Metal jaws must never touch the glass they hold, so each needs a soft cover.

- The metal pad is 30.5 mm long, 22.8 mm wide and about 4 mm thick. It is bent into a shallow hollow whose root leg slopes 16° and tip leg 23°; on its back they slope 17.5° and 17°. A 9.8 mm wide arm joins its root end, leaving a shoulder on each side.
- Two covered pads close on glass of 10 to 60 mm. On a 10 mm tube the pad's metal tip stands 1.6 mm from the middle plane, and the covers must not meet there.
- Pad force: 50 N in normal use, up to 230 N if overtightened.
- Users take it off and refit it by hand, without tools or glue.
- Water, 70% ethanol, 0 to 100 °C.
- 40,000 a year, plus spares.

Without glue, the cover has to hold itself. I make it a silicone sleeve with a 1.5 mm wall, moulded 0.15 mm a face tighter than the pad's thickness so that it grips by stretch. At the mouth two lips, 0.8 mm deep, hook behind the pad's shoulders. Silicone stretches over them, peels off again, and stands ethanol and 100 °C.

The gripping face follows the pad's two slopes, with a 15 mm radius in the bend. Tubes under 30 mm lie in that curve, and larger glass touches both legs.

The tip sees knocks as glass is pushed in, so 3.4 mm of solid silicone lies beyond the metal, with a 3.5 mm round nose that guides the glass. On a 10 mm tube the noses stay about 1 mm apart, so in normal use all the force reaches the glass. The sleeve is pressed and cured round a steel blade, then stripped off.

The part in OpenSCAD (millimetres):

```openscad
// Jaw cover, drawn in place on a jaw that lies shut. The origin is the jaw's pivot, on the middle plane; x runs towards the tip, and the glass lies below.

$fn = 96;
eps = 0.01;

EDGE = 0.8;
ARM_BACK = 9;
ARM_NECK = 44;
PAD_START = 49;
PAD_END = 79.5;
PAD_BACK = [[63.5, 12.4], 17.5, 17];  // apex, and the slopes of root leg and tip leg
PAD_R = 15;
PAD_FACE = [[66, 5.9], 16, 23];
COVER_START = 47.3;
COVER_END = 82.9;
COVER_WIDTH = 25;
COVER_NOSE = 3.5;
COVER_EDGE = 1;
COVER_WALL = 1.5;
COVER_LIP = 0.8;

function polar(length, angle, origin = [0, 0]) =
    origin + length * [cos(angle), sin(angle)];

function arc(centre, r, from, to) =
    let (n = ceil($fn * abs(to - from) / 360))
    [for (i = [0:n]) polar(r, from + (to - from) * i / n, centre)];

function reversed(list) = [for (i = [len(list) - 1:-1:0]) list[i]];

// The point at x that lies so far above one of the cover's two V faces.
function pad_point(x, rise = 0, vee = PAD_FACE) =
    let (apex = vee[0], lean = x < apex[0] ? vee[1] : vee[2])
    [x, apex[1] + rise / cos(lean) - abs(x - apex[0]) * tan(lean)];

// The round bend between both legs, so far above that face, from root to tip.
function pad_bend(rise, vee = PAD_FACE) =
    let (apex = vee[0], root = vee[1], tip = vee[2],
         centre = polar(-PAD_R / cos((root + tip) / 2), 90 + (root - tip) / 2, apex))
    arc(centre, PAD_R + rise, 90 + root, 90 - tip);

// The cover's side view from x = start to the points of its end, less a wall on each face.
function pad_band(start, end_points, wall = 0) = concat(
    [pad_point(start, wall)],
    pad_bend(wall),
    end_points,
    reversed(pad_bend(-wall, PAD_BACK)),
    [pad_point(start, -wall, PAD_BACK)]
);

// The cover's outline, drawn in by inset everywhere but at its open start.
function cover_outline(inset) = pad_band(
    COVER_START,
    concat(
        arc(pad_point(COVER_END - COVER_NOSE, COVER_NOSE),
            COVER_NOSE - inset, -90 - PAD_FACE[2], 0),
        arc(pad_point(COVER_END - COVER_EDGE, -COVER_EDGE, PAD_BACK),
            COVER_EDGE - inset, 0, 90 - PAD_BACK[2])
    ),
    inset
);

// The solid cover, with its outline rounded over towards both sides.
module cover_body() {
    steps = $fn / 8;
    flank = COVER_WIDTH / 2 - COVER_EDGE;
    // y and inset of each layer
    layers = [
        for (side = [-1, 1], i = [0:steps])
            let (a = 90 * (side < 0 ? i - steps : i) / steps)
            [side * flank + COVER_EDGE * sin(a),
             COVER_EDGE - max(COVER_EDGE * cos(a), eps)]
    ];
    n = len(cover_outline(0));
    last = len(layers) - 1;

    polyhedron(
        points = [
            for (layer = layers, p = cover_outline(layer[1])) [p[0], layer[0], p[1]]
        ],
        faces = concat(
            [[for (i = [n - 1:-1:0]) i]],
            [
                for (j = [0:last - 1], i = [0:n - 1])
                    let (a = j * n + i, b = j * n + (i + 1) % n)
                    each [[a, b, b + n], [a, b + n, a + n]]
            ],
            [[for (i = [0:n - 1]) last * n + i]]
        ),
        convexity = 4
    );
}

// The room for the pad, from x = start. It is moulded smaller than the pad, and narrows to a lip on each side at the mouth.
module cover_pocket(start) {
    width = COVER_WIDTH - 2 * COVER_WALL;
    end = PAD_END + 1;
    intersection() {
        rotate([90, 0, 0])
            linear_extrude(2 * COVER_WIDTH, center = true, convexity = 4)
                polygon(pad_band(
                    start,
                    [pad_point(end, COVER_WALL), pad_point(end, -COVER_WALL, PAD_BACK)],
                    COVER_WALL
                ));
        linear_extrude(4 * ARM_BACK, center = true, convexity = 4) {
            translate([PAD_START + EDGE, EDGE - width / 2])
                offset(r = EDGE)
                    square([PAD_END - PAD_START - 2 * EDGE, width - 2 * EDGE]);
            translate([PAD_START, 0])
                square([2 * (PAD_START - start), width - 2 * COVER_LIP], center = true);
        }
    }
}

difference() {
    cover_body();
    cover_pocket(ARM_NECK);
}
```
